Each side of a stair climber's column head is closed by a flat plate that leans out 10°; the same plate must serve left and right, 800 a year. Measured in its plane from the lower front corner, it stands on a column side 50 mm deep. A folded shell closes the front and top, and a rear panel runs through 52 mm back and 4 mm up, 87 and 126, and 59 and 201. A 25 mm handlebar crosses 14 mm behind the front and 186.5 mm up, and shares a 250 N pull between both plates. An M6 bolt, 31 mm back and 101 mm up, carries a safety belt on one side, for which 500 N is allowed, and a gauge on the other.

The cheek stiffens the head and passes the handlebar's pull down to the column. A flat blank of 2 mm DC01 is enough: at the belt's bolt, 500 N over 2 × 6 mm is 42 MPa. It is laser-cut and needs no fold.

The outline follows the panel at the back, with 5 mm corners. At the top front it stops short of the handlebar and ends in a quarter-round seat of 12.75 mm radius, open to the front and top. So the cheek can be slid in from behind once shell and handlebar are joined, and then welded to both.

One 6.6 mm hole takes either the belt's bolt or the gauge's stud. With no bend and no countersink the plate has no hand, so turning it over makes the other side.

The part in CadQuery (millimetres):

```python
"""Head cheek. Its y runs up the slanted side of the head; the handlebar is welded into its seat.

The lower front corner lies at x = 69, y = 0, and x runs toward the back.
"""

from math import atan2, cos, degrees, radians, sqrt
import cadquery as cq

CLEAR = {3: 3.4, 4: 4.5, 5: 5.5, 6: 6.6, 8: 9.0, 12: 13.0}
TUBE_W = 90
TUBE_Y = (69, 119)
TUBE_Z = (170, 840)
HEAD_TOP, HEAD_W, HEAD_T, CHEEK_T = 1038, 157, 1.5, 2
HEAD_BACK = [(126, HEAD_TOP), (154, 964), (TUBE_Y[1], TUBE_Z[1] + 4)]
BAR_D = 25
BELT_ANCHORS = (940, 380)
BAR_AT = (TUBE_Y[0] + HEAD_T + BAR_D / 2, HEAD_TOP - HEAD_T - BAR_D / 2)
HEAD_FLARE = degrees(atan2(HEAD_W / 2 - TUBE_W / 2 + HEAD_T, HEAD_TOP - TUBE_Z[1]))

TUBE_MID = sum(TUBE_Y) / 2
ANCHOR_Y = TUBE_MID + 6


def up_cheek(y, z):
    return (y, (z - TUBE_Z[1] - 0.3) / cos(radians(HEAD_FLARE)))


seat = BAR_D / 2 + 0.25
y, z = up_cheek(*BAR_AT)
back = [up_cheek(p[0] + HEAD_T, p[1]) for p in HEAD_BACK]
cheek = (
    cq.Workplane("XY")
    .moveTo(TUBE_Y[0], 0)
    .lineTo(TUBE_Y[1], 0)
    .lineTo(*back[2])
    .lineTo(*back[1])
    .lineTo(*back[0])
    .lineTo(y + seat, back[0][1])
    .lineTo(y + seat, z)
    .threePointArc((y + seat / sqrt(2), z - seat / sqrt(2)), (y, z - seat))
    .lineTo(TUBE_Y[0], z - seat)
    .close()
    .moveTo(*up_cheek(ANCHOR_Y, BELT_ANCHORS[0]))
    .circle(CLEAR[6] / 2)
    .extrude(CHEEK_T)
)

# round the two back corners
cheek = cheek.edges(
    cq.selectors.NearestToPointSelector((*back[1], CHEEK_T / 2))
    + cq.selectors.NearestToPointSelector((*back[0], CHEEK_T / 2))
).fillet(5)

result = cheek
```
